Two reducers, one in each arm of a fork, carry a robot's wrist body between them. Castings vary, so each reducer needs a spacer that takes up what is left.

- It lies between the fork's machined floor and the reducer's flange, which is 440 mm across.
- The reducer's 384 mm body passes through it.
- Twenty-four M12 screws on a 412 mm circle pass through, and one 10 mm dowel on the same circle, midway between two of them.
- The gap is 5 mm nominal. It is measured once both reducers are bolted to the wrist body.
- With the spacer in, the reducers' bearings must take no thrust from the joint.
- Torque through the joint: 22.5 kN m at peak.
- Needed: six a year.

Only the thickness has to be exact, and it is known only at assembly. So the ring is cut complete beforehand and then ground on both faces to the measured gap. C45 grinds cleanly and doesn't yield under the screws.

At the nominal 5 mm, the ring would have no stock to grind and be too thin for any wider gap. The fork's floor, 290 mm from the middle, and the wrist body's face, at 150, may each lie 0.5 mm off, so the gap can reach 6 mm before the reducer's own scatter. So the ring is cut from 8 mm plate, and is drawn as cut: 3 mm comes off at the nominal gap, and 2 mm at a gap of 6.

Laser cutting makes outline and holes in one go. The ring is 440 mm outside, like the flange, and 386 inside, which clears the body by 1 mm all round.

The joint holds by friction. Twenty-four M12 at about 66 kN, with 0.1 of friction at 0.206 m, grip 33 kN m against 22.5. Their 1,580 kN presses on about 31,500 mm² of ring, or 50 MPa.

The screw holes are 13.5 mm. The dowel's hole is 12, so the dowel lines up fork and reducer and never bears on the ring.

The model, in build123d:

```python
"""Wrist shim. Under each axis 5 case. It is ground to the gap that is measured with both carriers bolted to the wrist body, so that the main bearings take no thrust."""

import math
from typing import NamedTuple
from build123d import *

LEAD_IN = 1
LIGHT_STOCK = 4
CLEARANCE = {3: 3.4, 6: 6.6, 8: 9, 10: 11, 12: 13.5, 16: 17.5, 20: 22, 24: 26, 30: 33}
COUNTERBORE = {8: 15, 10: 18, 12: 20, 16: 26, 20: 33, 24: 40, 30: 48}
SMALL_DOWEL_D = 10
WRIST_SHIM_T = 5  # the nominal gap
WRIST_SHIM_STOCK = 3  # to grind off at that gap: the ring is drawn as cut, from 8 mm plate


class Reducer(NamedTuple):
    """An RV reducer. z runs from the face of the carrier's input flange into the unit."""

    name: str
    kg: int
    height: float
    carrier_r: float
    race: float  # section of the main bearings
    case: tuple  # (radius, z) down the outside
    reach: float  # far face of the carrier
    pins: int
    pin_d: float
    throw: float
    cranks: int
    crank_r: float
    journal: float  # radius of a crank
    roller: float
    sun: int
    planet: int
    post: tuple  # radius, width, angle
    shaft_d: float
    shaft_bore: float
    wheel_gap: float
    tube: tuple = ()  # outside, inside, how far it stands out

    @property
    def ratio(self):
        return self.pins * self.planet / self.sun


RV1 = Reducer("Axis 1", 2700, 260, 640, 42, ((690, 10), (690, 60), (750, 60), (750, 270), (690, 270), (690, 280)), 300, 80, 22, 4.6, 4, 300, 39, 18, 32, 60, (470, 170, 24), 190, 144, 25, (140, 130, 140))
RV2 = Reducer("Shoulder", 1900, 265, 585, 40, ((635, 15), (635, 230), (680, 230), (680, 270)), 265, 90, 20, 4.2, 4, 300, 39, 18, 25, 55, (440, 150, 22), 140, 104, 25)
RV4 = Reducer("Axis 4", 330, 170, 245, 28, ((275, -8), (275, 0), (330, 0), (330, 170)), 200, 116, 8, 1.4, 3, 144, 24, 9, 25, 47, (180, 70, 34), 90, 64, 30, (60, 54, 140))
RV5 = Reducer("Axis 5", 155, 178, 168, 22, ((220, 0), (220, 39), (192, 39), (192, 178)), 184, 140, 5, 0.8, 3, 100, 20, 8, 33, 52, (112, 72, 34), 55, 38, 8, (36, 31, 80))
RV6 = Reducer("Axis 6", 105, 150, 135, 24, ((185, 10), (185, 160), (150, 160), (150, 180)), 150, 80, 5, 1.1, 3, 74, 16, 6, 20, 60, (98, 34, 30), 60, 0, 0)
CASE_BOLT_R = {RV1: 718, RV2: 657, RV4: 302, RV5: 206, RV6: 167}
CASE_BOLTS = {RV1: 24, RV2: 24, RV4: 20, RV5: 24, RV6: 20}
UP = (0, 0, 1)


def polar(r, angle):
    return r * math.cos(math.radians(angle)), r * math.sin(math.radians(angle))


def ring(r, angles, z=0, centre=(0, 0)):
    return [(centre[0] + polar(r, a)[0], centre[1] + polar(r, a)[1], z) for a in angles]


def evenly(count, first=0):
    return [first + 360 * k / count for k in range(count)]


def revolved(profile):
    """A round body about z from its (radius, z) profile."""
    return Solid.revolve(Face(Wire.make_polygon([(r, 0, z) for r, z in profile])), 360, Axis.Z)


def cutters(*patterns):
    """What the holes take away."""
    solids = []
    for h in patterns:
        r, above = h.d / 2, 2 * LIGHT_STOCK
        if h.kind == "bored":
            profile = [(0, 0), (r + LEAD_IN, 0), (r, -LEAD_IN), (r, -h.depth), (0, -h.depth)]
        else:
            seat = COUNTERBORE[h.size] / 2 if h.sink else 0
            rim = [(0, 0), (h.mouth / 2 + h.edge, 0), (h.mouth / 2, -h.edge)] if h.edge else [(0, above), (seat, above)] if seat else [(0, 0), (r, 0)]
            profile = rim + [(seat, -h.sink), (r, -h.sink)] * bool(seat)
            profile += [(r, -h.depth)] + [(h.drill / 2, -h.depth)] * (h.drill < h.d) + [(h.drill / 2, -h.drill_depth)] * (h.drill_depth > h.depth) + [(0, -h.drill_depth - h.point)]
        solid = revolved(profile)
        solids += [Plane(origin=p, z_dir=h.out).location * solid for p in h.at]
    return solids


def cut(*shapes):
    for shape in shapes:
        add(shape, mode=Mode.SUBTRACT)


def drill(patterns):
    if patterns:
        cut(cutters(*patterns))


def case_bolts(u, z, turn=0, centre=(0, 0)):
    return ring(CASE_BOLT_R[u], evenly(CASE_BOLTS[u], turn), z, centre)


def wrist_case_bolts(u, z):
    return case_bolts(u, z, 180 / CASE_BOLTS[u])


def wrist_shim_outline():
    with BuildSketch() as sketch:
        Circle(RV5.case[0][0])
        Circle(RV5.case[2][0] + 1, mode=Mode.SUBTRACT)
        with Locations(*wrist_case_bolts(RV5, 0)):
            Circle(CLEARANCE[12] / 2, mode=Mode.SUBTRACT)
        with Locations((-CASE_BOLT_R[RV5], 0)):
            Circle(SMALL_DOWEL_D / 2 + 1, mode=Mode.SUBTRACT)
    return sketch.sketch.face()


face = wrist_shim_outline()
thickness = WRIST_SHIM_T + WRIST_SHIM_STOCK
holes = ()

with BuildPart() as plate:
    extrude(face, thickness, dir=UP)
    drill(holes)

result = plate.part
```
